- Joins a camera head that pans to the top of a mast.
- Datum: the underside of the head's neck; heights are up or down from it, on the mast's axis.
- Mast: tube 20 mm outside, 15 mm inside. Its top ends 4 mm down. Two opposite 4.2 mm holes go through its wall 11 mm down.
- Head: turns on two bearings, 25 × 37 × 7 mm, stacked from the datum up, with inner rings 28.8 mm across at the shoulder.
- The head's motor stands above and turns with it; its hollow 8 mm shaft, knurled for a press fit, stands still and reaches down to 11 mm above the datum. A cable passes through it and on down the tube.
- Load: a head of under 2 kg, pan torque up to 2 N m.
- The joint to the mast must not turn or lift, even if it works loose.
- Outdoors; 60 a year.

Everything sits on one axis, so this is a turned piece in 6061. I cut the bearing seat and the 8 mm shaft bore in one chucking, so that motor and bearings agree.

The seat is 25 mm and 16 mm long for the two 7 mm bearings. Below it, a 28.5 mm shoulder, 1 mm high, touches only their inner rings and keeps the body clear of the turning neck.

The tube is bonded 26 mm deep in a 20.1 mm socket. That gives 1,600 mm² of bond, and 2 N m strains it by only about 0.1 MPa. As a safeguard, two M4 screws peg the tube from opposite sides. The body is 42 mm across there, which gives each thread 11 mm of wall.

Below the screws it tapers to 25 mm. Under the motor's shaft the 8 mm bore runs on down to the datum, and a 15 mm passage leads the cable from there into the tube. The post is anodised.

The part in build123d (millimetres):

```python
"""Pan post, upright on the z axis; the datum, the underside of the head's neck, is at z = 610 (NECK_Z)."""

from dataclasses import dataclass
from functools import cache
from math import cos, radians, sin, sqrt, tan
from build123d import *

MAST_AT = (372, -164)
POLE_D, POLE_WALL, POLE_Z = 20, 2.5, (306, 606)  # the mast's tube, bonded 26 deep in the post and pegged
POST_Z = 580
NECK_Z = 610
HEAD_SHAFT = 8
PITCH = {3: 0.5, 4: 0.7, 5: 0.8, 6: 1, 8: 1.25, 10: 1.5, 12: 1.75}  # ISO 261
CLEAR = {3: 3.4, 4: 4.5, 5: 5.5, 6: 6.6, 8: 9, 10: 11, 12: 12.5}
CAP_HEAD = {3: 5.5, 4: 7, 5: 8.5, 6: 10, 8: 13, 10: 16}
BEARINGS = {"7001": (12, 17.1, 28, 8), "7201": (12, 18.3, 32, 10), "6004": (20, 27, 42, 12), "6805": (25, 28.8, 37, 7), "6905": (25, 30, 42, 9)}  # bore, inner ring, outside, width
CAP = "ISO4762"
SUNK = "ISO10642"
GRUB = "ISO4026"
LEAD_IN = 0.5
JOURNAL_GRIP = 0.01
CUT = Mode.SUBTRACT
PLUS_X = (1, 0, 0)
PLUS_Y = (0, 1, 0)
MINUS_Y = (0, -1, 0)


def facing(point, way, across=None):
    """A place whose z axis points along way."""
    return Plane(origin=point, x_dir=across or (PLUS_Y if way[0] else PLUS_X), z_dir=way).location


def level(z):
    return Plane.XY.offset(z)


def polar(radius, angle, centre=(0, 0)):
    return (centre[0] + radius * cos(radians(angle)), centre[1] + radius * sin(radians(angle)))


def ring_of(radius, count, first=0, centre=(0, 0)):
    return [polar(radius, first + 360 * k / count, centre) for k in range(count)]


def outline(corners):
    """A face from corners (x, y) or (x, y, radius)."""
    points, edges, ends = [Vector(c[0], c[1]) for c in corners], [], []
    for k, corner in enumerate(corners):
        here = points[k]
        back, on = (points[k - 1] - here).normalized(), (points[(k + 1) % len(points)] - here).normalized()
        radius, half = (corner[2] if len(corner) > 2 else 0), radians(back.get_angle(on)) / 2
        ends.append((here + back * (radius / tan(half)), here + on * (radius / tan(half))))
        if radius:
            edges.append(Edge.make_three_point_arc(ends[k][0], here + (back + on).normalized() * (radius / sin(half) - radius), ends[k][1]))
    edges += [Edge.make_line(a[1], b[0]) for a, b in zip(ends, ends[1:] + ends[:1]) if (a[1] - b[0]).length > 1e-6]
    face = Face(Wire(edges))
    return face if face.normal_at().Z > 0 else -face


def prism(plane, face, length, mode=Mode.ADD):
    extrude(plane * face, amount=length, dir=plane.z_dir, mode=mode)


def rod(places, d, z, mode=Mode.ADD):
    """Cylinders between two heights of each place."""
    with Locations(*[at * Pos(0, 0, z[0]) for at in places]):
        Cylinder(d / 2, z[1] - z[0], align=(Align.CENTER, Align.CENTER, Align.MIN), mode=mode)


def spun(corners):
    """The solid that corners (radius, z) sweep about z."""
    return Solid.revolve(Plane.XZ * outline(corners), 360, Axis.Z)


def cut(places, tool):
    add([at * tool for at in places], mode=CUT)


def drill(places, d, depth):
    rod(places, d, (-depth, 0), CUT)


def journal(size):
    return BEARINGS[size][0] + JOURNAL_GRIP


def thread(places, d, depth, pitch=None):
    """A tapped hole; the tap drill runs on for three pitches."""
    pitch = pitch or PITCH[d]
    core, floor = round(d - pitch, 1) / 2, -depth - 3 * pitch
    cut(places, spun([(0, 0), (d / 2, 0), (d / 2, -depth), (core, -depth), (core, floor), (0, floor)]))


@dataclass
class Round:
    """A turned shape along z from start: lengths (diameter, up to z), or (diameter, second diameter, up to z) for a cone."""

    start: float
    outside: list
    inside: list = ()
    edge: float = LEAD_IN

    def contour(self, lengths, sign):
        """Corners (radius, z), with a chamfer on each edge that stands out."""
        z, raw = self.start, []
        for *sizes, to in lengths:
            raw += [(sizes[0] / 2, z), (sizes[-1] / 2, to)]
            z = to
        raw = [p for k, p in enumerate(raw) if k == 0 or p != raw[k - 1]]
        path, points = [(raw[0][0] - sign * 9, raw[0][1]), *raw, (raw[-1][0] - sign * 9, raw[-1][1])], []
        grooves = [z for a, b, c, d in zip(raw, raw[1:], raw[2:], raw[3:]) if a[0] > b[0] == c[0] < d[0] and c[1] - b[1] <= 3 for z in (b[1], c[1])]
        for back, (r, z), on in zip(path, path[1:], path[2:]):
            flank, face = (on, back) if back[1] == z else (back, on)
            square = face[1] == z and flank[0] == r and z not in grooves
            if self.edge and r and square and sign * (r - face[0]) > 1.5 * self.edge and abs(flank[1] - z) > 2.2 * self.edge:
                pair = [(r - sign * self.edge, z), (r, z + (self.edge if flank[1] > z else -self.edge))]
                points += pair if flank is on else pair[::-1]
            else:
                points.append((r, z))
        return points

    @property
    def end(self):
        return self.outside[-1][-1]

    def section(self):
        return self.contour(self.outside, 1) + self.contour(self.inside or [(0, self.end)], -1)[::-1]


def turn(shape):
    revolve(Plane.XZ * outline(shape.section()), Axis.Z)


@dataclass
class Screws:
    """Screws of one size: their places (z out of the face under the head) in each of the frames that has them."""

    name: str
    kind: str
    d: float
    length: float
    places: list
    frames: tuple = (Location(),)

    def clear(self, depth, head_room=0, at=Location()):
        """Clearance holes, with their countersinks, or counterbores head_room deep."""
        hole, head = CLEAR[self.d] / 2, 1.12 * self.d
        mouth = [(0, 0), (head, 0), (hole, hole - head)] if self.kind == SUNK else [(0, 0), (hole, 0)]
        if head_room:
            bore = (CAP_HEAD[self.d] + 1) / 2
            mouth = [(0, head_room), (bore, head_room), (bore, 0), (hole, 0)]
        cut([at.inverse() * place for place in self.places], spun(mouth + [(hole, -depth), (0, -depth)]))

    def tap(self, at=Location()):
        thread([at.inverse() * place for place in self.places], self.d, self.length + max(1, round(1.55 * PITCH[self.d], 1)))

    def fitted(self):
        screw = make_screw(self.kind, self.d, self.length)
        return [frame * place * screw for frame in self.frames for place in self.places]


def from_side(points, y, way=None):
    """Places on a face across y; points are (x, z)."""
    return [facing((x, y, z), way or (PLUS_Y if y > 0 else MINUS_Y)) for x, z in points]


def from_both_sides(points, y):
    return from_side(points, y) + from_side(points, -y)


MAST = Pos(*MAST_AT, 0)
post_screws = Screws("Post peg screw", GRUB, 4, 12, from_both_sides([(0, POLE_Z[1] - 7)], POLE_D / 2 - POLE_WALL + 12), [MAST])  # threaded in the post; the tips peg the pole
PAN_POST = Round(POST_Z, [(25, POST_Z + 4), (25, 42, POST_Z + 14), (42, NECK_Z - 1), (28.5, NECK_Z), (journal("6805"), NECK_Z + 16)], [(POLE_D + 0.1, POLE_Z[1]), (15, NECK_Z), (HEAD_SHAFT, NECK_Z + 16)])


def hexagon(across_flats):
    return outline(ring_of(across_flats / sqrt(3), 6))


@cache
def make_screw(kind, d, length):
    r, tip = d / 2, min(0.12 * d, 0.6)
    shank = [(0, -length), (r - tip, -length), (r, tip - length)]
    button = {3: (2.85, 1.65), 4: (3.8, 2.2), 5: (4.75, 2.75), 6: (5.25, 3.3), 8: (7, 4.4)}
    if kind == CAP:
        head, top, key = [(r, 0), (CAP_HEAD[d] / 2, 0), (CAP_HEAD[d] / 2, 0.9 * d), (0.45 * CAP_HEAD[d], d), (0, d)], d, 0.8 * d
    elif kind == SUNK:
        head, top, key = [(r, r - 1.12 * d), (1.12 * d, 0), (0, 0)], 0, 0.62 * d
    elif kind == GRUB:
        head, top, key = [(r, 0), (0, 0)], 0, 0.5 * d
    else:
        wide, top = button[d]
        head, key = [(r, 0), (wide, 0), (wide, 0.15 * top), (0.8 * wide, 0.65 * top), (0.45 * wide, top), (0, top)], 0.55 * d
    with BuildPart() as screw:
        add(spun(shank + head))
        prism(level(top - 0.45 * d), hexagon(key), 0.45 * d, CUT)
    return screw.part


with BuildPart() as post:
    turn(PAN_POST)
    drill([at * Pos(0, 0, 2) for at in post_screws.places], post_screws.d, post_screws.length + 2)

result = post.part
```
